Two upright tubes carry the extraction hose high over a router and arch inward above it. They stand just beyond the end of the gantry's beam, so that the head can travel past them. This part ties them to the beam.

Datum: midway between the tubes, at the level of the beam's top. Positions are (rearward, outward) in mm.
- Tubes: 25 mm diameter, at ±55, 0, standing on the part.
- Beam: 150 mm wide, flat on top, its centreline at −65. It ends at −50 outward.
- Threads in the beam: M8 at −105 and −25 rearward, each at −104 and −70 outward, in an 8 mm wall.
- Load: a moment of 40 N m toward the machine's middle from mast and hose, and 30 N m along the travel when the gantry accelerates.
- Needed: 120 a year.

The tubes stand 50 mm past the beam's end and off its centreline, so the foot is a flat plate that reaches from the beam to both of them. I laser-cut it from 10 mm S235, which the tubes can be welded to.

The outline follows the two groups. Over the beam it surrounds the four screws. Beyond the beam's end it shifts rearward and leaves 12.5 mm of plate outside each tube for the weld. The corners between are cut off at a slant and rounded to 10 mm.

At the beam's end the plate is about 205 mm wide. The 40 N m there give 40,000 / 3,417 = 12 MPa, so thickness serves stiffness more than strength, because a long mast magnifies any tilt at its foot.

Four 9 mm holes take M8 screws. Along the travel they are 80 mm apart, so 30 N m loads each pair with only 375 N.

The part in CadQuery (millimetres):

```python
"""Mast foot."""

import cadquery as cq


def row(count, pitch, middle=0):
    return [middle + (k - (count - 1) / 2) * pitch for k in range(count)]


def grid(xs, ys):
    return [(x, y) for x in xs for y in ys]


RIB = 10
PAD = 10
SEAT_T = 5
CLEARANCE = {3: 3.4, 4: 4.5, 5: 5.5, 6: 6.6, 8: 9, 10: 11, 12: 13.5}
BEAM = (150, 250, 8)
X_SEAT = 1910
BEAM_FRONT = X_SEAT + SEAT_T + PAD
BEAM_X = BEAM_FRONT + BEAM[0] / 2
MAST_X = 2065
MAST_Y = 1210
MAST_FOOT, MAST_SCREWS = [(1935, 1090), (2070, 1090), (2145, 1165), (2145, 1235), (1985, 1235), (1935, 1160)], grid(row(2, 80, BEAM_X), (1106, 1140))


result = (
    cq.Workplane("XY", origin=(-MAST_X, -MAST_Y, 0))
    .polyline(MAST_FOOT)
    .close()
    .extrude(RIB)
    .edges("|Z")
    .fillet(10)
    .faces(">Z")
    .workplane(origin=(-MAST_X, -MAST_Y, RIB))
    .pushPoints(MAST_SCREWS)
    .hole(CLEARANCE[8], RIB)
)
```
